A scooter's stem is a tube pushed over the steerer, and this part makes the two turn as one. Whoever assembles the scooter sets the bar square to the wheel and then tightens it; the owner may have to do so again with a common key.

- Stem: steel, 28.6 mm outside, 25.6 mm bore. From its lower end a slit 3 mm wide runs up 45 mm.
- Steerer: 25.4 mm, threaded, 61 mm deep in the stem.
- The stem's lower end stands on a locknut, so nothing may reach below that end.
- Torque to hold: 20 N·m, when the wheel jams against a kerb.
- The end of the slit must not be gripped, or the stem can't close.
- Outdoor use, with salt in winter.
- Quantity: 40,000 a year.

A split ring with two ears has one section all the way up, so it is sawn from a 6061-T6 extrusion, then slit and drilled. It is 31 mm high, which leaves the top 14 mm of the stem's slit free to close.

Two M6 screws, 15 mm apart, spread the pull over that height. At 5 kN each, the ideal grip on the steerer is 2π x 0.15 x 10 kN x 12.7 mm = 120 N·m. The stiffness of ring and stem and the steerer's thread take part of it, but the margin over 20 N·m is wide.

The bore is 28.7 mm, 0.1 mm over the stem, and the ring's wall is about 3 mm. The ears reach 27 mm from the centre and run into the ring with 6 mm fillets. The screws pass freely through one ear, whose counterbores leave 4.5 mm under the heads. They thread 8.5 mm into the other, so no nuts are needed.

The model, in FreeCAD:

```python
"""Lower clamp."""

import FreeCAD as App
import Part
from FreeCAD import Vector

SLIT_W = 3
CLAMP_D, CLAMP_BORE, EAR_FILLET = 34.6, 28.7, 6
CLAMP_H, CLAMP_EAR, CLAMP_W, CLAMP_SCREW_X, CLAMP_SCREW_Z, CLAMP_SEAT = 31, 27, 21, 19.5, (8, 23), 6


def cross_holes(holes, start, depth=100):
    """Solid for holes (x, z, diameter) that run toward -y from y = -start."""
    return Part.makeCompound(
        [Part.makeCylinder(d / 2, depth, Vector(x, -start, z), Vector(0, -1, 0)) for x, z, d in holes]
    )


# The clamp, with its ears toward +x, before it is slit
clamp = Part.makeCylinder(CLAMP_D / 2, CLAMP_H)
clamp = clamp.fuse(Part.makeBox(CLAMP_EAR, CLAMP_W, CLAMP_H, Vector(0, -CLAMP_W / 2, 0))).removeSplitter()
upright = [e for e in clamp.Edges if e.BoundBox.ZLength > CLAMP_H / 2]
clamp = clamp.makeFillet(EAR_FILLET, [e for e in upright if e.CenterOfMass.x < CLAMP_D / 2])
upright = [e for e in clamp.Edges if e.BoundBox.ZLength > CLAMP_H / 2]
clamp = clamp.makeFillet(1, [e for e in upright if e.CenterOfMass.x > CLAMP_EAR - 0.1])
clamp = clamp.cut(Part.makeCylinder(CLAMP_BORE / 2, CLAMP_H))

clamp = clamp.cut(Part.makeBox(CLAMP_D, SLIT_W, CLAMP_H, Vector(0, -SLIT_W / 2, 0)))
for d, start in ((6, -CLAMP_W), (6.6, 0), (10.5, CLAMP_SEAT)):  # M6 in the far ear
    clamp = clamp.cut(cross_holes([(CLAMP_SCREW_X, z, d) for z in CLAMP_SCREW_Z], start))

result = clamp
Part.show(result)
```
